A sealed float high at the back of a pool cleaner keeps it upright, and this is the float's rear half, which should add at least 1.1 N of lift after its own weight. Measured from the joint plane on the float's axis, the front half is an HDPE shell 69 mm across with a 3 mm wall; its tongue, 66 mm across outside and about 1.4 mm thick, projects 2.5 mm into this half, and the joint must stay watertight for life at 3 m depth. The top of a hose passes 39 mm below the axis, and there is up to 75 mm of room to the rear. It meets sun, chlorine and knocks on the pool wall, at 20,000 a year.

HDPE floats by itself, takes knocks and welds to the front half, which gives one watertight body without glue or seal. It must be a UV-stabilised grade, because plain HDPE turns brittle in the sun.

The half is a blunt egg, 69 mm across and 63 mm long. It displaces about 166 cm³, or 1.6 N, and its shell weighs about 0.3 N, so some 1.3 N of lift remains. The round end slides off walls and hoses.

The wall is 3 mm. Water at 3 m presses with 0.03 N/mm², which stresses it by only 0.03 × 34.5 / 3 = 0.35 MPa.

Inside the rim a rebate 2.7 mm deep takes the 2.5 mm tongue, so the halves centre themselves and the outer edges meet before the tongue bottoms. The shape has no undercut and draws straight out of an injection mould parted at the seam.

CAD program (FreeCAD, mm):

```python
"""Float rear."""

import math
import FreeCAD as App
import Part
from FreeCAD import Vector

FLOAT_L = 126
FLOAT_D = 69
FLOAT_WALL = 3


def lean(height, degrees=1.0):
    """How far a drafted wall leans over that height."""
    return height * math.tan(math.radians(degrees))


def post(d, z0, z1, draft=1.0):
    """A round boss or core pin, d across at z1 and thicker toward its root at z0."""
    return Part.makeCone(d / 2 + lean(z1 - z0, draft), d / 2, z1 - z0, Vector(0, 0, z0))


def egg(inset, way):
    """Half of the float's body, from its girth toward +z or -z."""
    r, length = FLOAT_D / 2 - inset, FLOAT_L / 2 - inset
    girth, tip = Vector(r, 0, 0), Vector(0, 0, way * length)
    curve = Part.BezierCurve()
    curve.setPoles([girth, Vector(r - 0.5, 0, way * 0.6 * length), Vector(0.68 * r, 0, way * length), tip])
    profile = Part.Wire([
        curve.toShape(),
        Part.LineSegment(tip, Vector(0, 0, 0)).toShape(),
        Part.LineSegment(Vector(0, 0, 0), girth).toShape(),
    ])
    return Part.Face(profile).revolve(Vector(0, 0, 0), Vector(0, 0, 1), 360)


FLOAT_LAND = FLOAT_D / 2 - FLOAT_WALL / 2

half = egg(0, 1)
half = half.cut(egg(FLOAT_WALL, 1))
half = half.cut(post(2 * FLOAT_LAND - 0.15, 0, 2.7, draft=2))

result = half
Part.show(result)
```
